This shaft links two gear meshes in a servo and turns at about 370 rpm. Its lower end, at height 0, is fixed in a wheel whose hub is 22.15 mm long and runs in a ball bearing of 15 mm bore, so whatever passes through the hub must leave it a sound wall. The wheel brings in 14 N·m at peak. Above the hub, between 22.8 and 34.8 mm, the shaft drives a gear of 47 teeth, module 0.8, 25° pressure angle and −0.6 shift at a centre distance of 24 mm. Its upper end runs in a ball bearing of 8 mm bore between 54 and 61, loaded with 1.1 kN. 400 a year are needed, for use down to −40 °C in an aluminium case.

The centre distance leaves 13 teeth for the pinion, shifted by +0.6. It is turned from 16MnCr5, hobbed, case-hardened and ground where it fits.

The joint to the wheel has to go inside a 15 mm bearing. A 9.02 mm ground seat leaves the hub 3 mm of wall, and being 18 mm long it should hold about 38 N·m by friction, against 14. A hexagon 4 mm long at the lower end keys it too.

Seat and upper shank, at 9.02 and 9.3 mm, both stay under the 9.36 mm tooth root, so the hob runs out freely at each end. The shank then steps down to a 7.99 mm journal that slides into the upper bearing. Its shoulder stops 0.2 mm short of the ring, so the case, which shrinks more than the steel in the cold, can't clamp the shaft between its bearings.

The part in CadQuery (millimetres):

```python
"""Second pinion. It passes through the lower bearing."""

import math
import cadquery as cq

PRESSURE_ANGLE = 25  # of all teeth

# the gear
MODULE, TEETH, SHIFT = 0.8, 13, 0.6
TIP_D = 12.65  # leaves a land of 0.35 module or more
BACKLASH = 0.03  # this gear's half of its mesh's; the teeth stay as hardened, and run free in a cold case
PITCH_D = MODULE * TEETH
BASE_D = PITCH_D * math.cos(math.radians(PRESSURE_ANGLE))
ROOT_D = MODULE * (TEETH - 2.5 + 2 * SHIFT)

# A wheel on its pinion: pressed on a plain ground seat up to the teeth, and keyed by a hexagon beyond the seat.
JOINT_D, JOINT_PRESS, FLATS, HEX_LONG = 9, 0.02, 7.5, 4
HEX_PLAY = 0.06

CEILING_Z = 121.1  # of the gear room
OUTPUT_WHEEL_Z = 102.4
SECOND_BEARING_Z = 79.7
SECOND_WHEEL_Z = 67.1
B6902_WIDE = 7
B608_BORE, B608_WIDE = 8, 7
SLIDE = 0.01
END_PLAY = 0.2
SECOND_SHANK_D = 9.3
CLIP_GROOVE_W = 1.1
CLIP_LAND = 1.4
EDGE, ROOT_R, RELIEF_W, RELIEF_DEEP = 0.3, 0.6, 0.6, 0.2  # chamfers, shoulder radii and grinding reliefs of the shafts
TOOTH_EDGE = 0.2

CLIP_Z = SECOND_BEARING_Z + B6902_WIDE + 0.05
SECOND_HUB_Z = CLIP_Z + CLIP_GROOVE_W + CLIP_LAND


def polar(r, degrees):
    return r * math.cos(math.radians(degrees)), r * math.sin(math.radians(degrees))


def half_tooth(r):
    """Half the angle that a tooth spans at radius r, in degrees."""
    a = math.radians(PRESSURE_ANGLE)
    b = math.acos(min(1, BASE_D / 2 / r))
    thick = MODULE * (math.pi / 2 + 2 * SHIFT * math.tan(a)) - BACKLASH
    return math.degrees(thick / PITCH_D + math.tan(a) - a - math.tan(b) + b)


def teeth(workplane):
    """An involute gear's outline, with a tooth on +x."""
    root, base, tip, step = ROOT_D / 2, BASE_D / 2, TIP_D / 2, 360 / TEETH
    last = math.sqrt(tip ** 2 - base ** 2)
    radii = [math.hypot(base, last * (k / 4) ** 0.8) for k in range(5)]
    half_root = half_tooth(root)

    outline = workplane.moveTo(*polar(root, -half_root))
    for k in range(TEETH):
        up, down = ([polar(r, k * step + way * half_tooth(r)) for r in radii] for way in (-1, 1))
        outline = (
            outline.lineTo(*up[0])
            .threePointArc(up[1], up[2])
            .threePointArc(up[3], up[4])
            .threePointArc(polar(tip, k * step), down[4])
            .threePointArc(down[3], down[2])
            .threePointArc(down[1], down[0])
            .lineTo(*polar(root, k * step + half_root))
            .threePointArc(polar(root, (k + 0.5) * step), polar(root, (k + 1) * step - half_root))
        )
    return outline.close()


def tooth_gaps(z0, z1):
    """What the hob takes away between two heights, and of the fillets beside them."""
    blank = cq.Workplane("XY", origin=(0, 0, z0 - ROOT_R)).circle(TIP_D / 2 + 1)
    return teeth(blank).extrude(z1 - z0 + 2 * ROOT_R)


def flats():
    """What the mill takes away round a pinion's hexagon."""
    hexagon = (
        cq.Workplane("XY")
        .polygon(6, (FLATS - HEX_PLAY) / math.cos(math.radians(30)))
        .extrude(HEX_LONG)
        .edges("|Z")
        .fillet(ROOT_R)
    )
    return cq.Workplane("XY").circle(JOINT_D).extrude(HEX_LONG).cut(hexagon)


# radii of the shaft, from the hexagon up
hex_r = (JOINT_D - 0.15) / 2
seat_r = (JOINT_D + JOINT_PRESS) / 2
tip_r = TIP_D / 2
shank_r = SECOND_SHANK_D / 2
end_r = (B608_BORE - SLIDE) / 2

# heights above the hexagon's end
teeth_z0 = SECOND_HUB_Z - SECOND_WHEEL_Z
teeth_z1 = OUTPUT_WHEEL_Z - SECOND_WHEEL_Z
shank_z = CEILING_Z - END_PLAY - SECOND_WHEEL_Z
end_z = shank_z + B608_WIDE

bulge = ROOT_R * (1 - math.sqrt(0.5))

shaft = (
    cq.Workplane("XZ")
    .moveTo(0, 0)
    # the hexagon's blank
    .lineTo(hex_r - EDGE, 0)
    .lineTo(hex_r, EDGE)
    .lineTo(hex_r, HEX_LONG)
    # the wheel's ground seat, with a relief at its shoulder
    .lineTo(seat_r, HEX_LONG + 2 * EDGE)
    .lineTo(seat_r, teeth_z0 - RELIEF_W)
    .lineTo(seat_r - RELIEF_DEEP, teeth_z0 - RELIEF_W)
    .lineTo(seat_r - RELIEF_DEEP, teeth_z0)
    # the teeth's blank
    .lineTo(tip_r - TOOTH_EDGE, teeth_z0)
    .lineTo(tip_r, teeth_z0 + TOOTH_EDGE)
    .lineTo(tip_r, teeth_z1 - TOOTH_EDGE)
    .lineTo(tip_r - TOOTH_EDGE, teeth_z1)
    # the shank, with a rounded shoulder
    .lineTo(shank_r + ROOT_R, teeth_z1)
    .threePointArc((shank_r + bulge, teeth_z1 + bulge), (shank_r, teeth_z1 + ROOT_R))
    .lineTo(shank_r, shank_z)
    # the upper bearing's ground seat
    .lineTo(end_r - RELIEF_DEEP, shank_z)
    .lineTo(end_r - RELIEF_DEEP, shank_z + RELIEF_W)
    .lineTo(end_r, shank_z + RELIEF_W)
    .lineTo(end_r, end_z - EDGE)
    .lineTo(end_r - EDGE, end_z)
    .lineTo(0, end_z)
    .close()
    .revolve(360, (0, 0, 0), (0, 1, 0))
)

result = shaft.cut(tooth_gaps(teeth_z0, teeth_z1)).cut(flats())
```
